In a track tensioner, an M10 screw sets how hard two coil springs push a pair of rollers. This part passes the springs' force to the screw's head. The datum is the screw's axis.

- The screw passes through; its head, 16 mm across flats, bears on the rear face.
- Springs of 22 mm outside diameter press on the front face, 25 mm to each side of the axis, with up to 480 N each.
- Two flat plates stand 40 mm to each side of the axis; the outer one has a window over the part. The part slides between them and must not turn with the screw.
- The screw must be locked to this part, with a key that reaches it only from the outer end.
- Mud, salt and shaking, −30 to +40 °C.
- Four a year.

The inner plate can stop the part from turning if it nearly fills the space between the two. I make a bar 79.2 mm long, with 0.4 mm free at each end. It is 30 mm high, so its diagonal, over the 2 mm rounded corners, is 83.6 mm and it jams before it can turn. That height also gives each 22 mm spring a full seat.

The springs bend it about the screw. At the 10.5 mm hole, 480 N × 25 mm on 12.7 mm plate gives about 23 MPa, easy for 6061-T6.

The thickness also leaves room for the lock. From the outer end I drill 6.6 mm for 18 mm, then tap M6 on to the middle. A 16 mm set screw runs in there and presses on the tensioning screw. It sits well below the end face, where it cannot catch on the plate. The outline and main hole are laser-cut.

CAD program (CadQuery, mm):

```python
"""Spring bar."""

import cadquery as cq

T13 = 12.7
CLEAR = {3: 3.4, 4: 4.5, 5: 5.5, 6: 6.6, 8: 9, 10: 11}  # clearance holes
SLIDER = (79.2, 37, 36)
SPRING_BAR_H = 30
JACK_D, JACK_LOCK, JACK_LOCK_SUNK = 10, (6, 16, 3), 18  # a set screw to ISO 4026 (thread, length, key) in the outer end of the spring bar locks the jack screw


def spring_bar_blank():
    return (
        cq.Workplane("XY")
        .box(SLIDER[0], SPRING_BAR_H, T13, centered=(True, True, False))
        .edges("|Z")
        .fillet(2)
        .faces(">Z")
        .workplane(centerOption="CenterOfBoundBox")
        .hole(JACK_D + 0.5)
    )


bar = (
    spring_bar_blank()
    .faces(">X")
    .workplane(centerOption="CenterOfBoundBox")
    .cboreHole(JACK_LOCK[0], CLEAR[JACK_LOCK[0]], JACK_LOCK_SUNK, depth=SLIDER[0] / 2)
)

result = bar
```
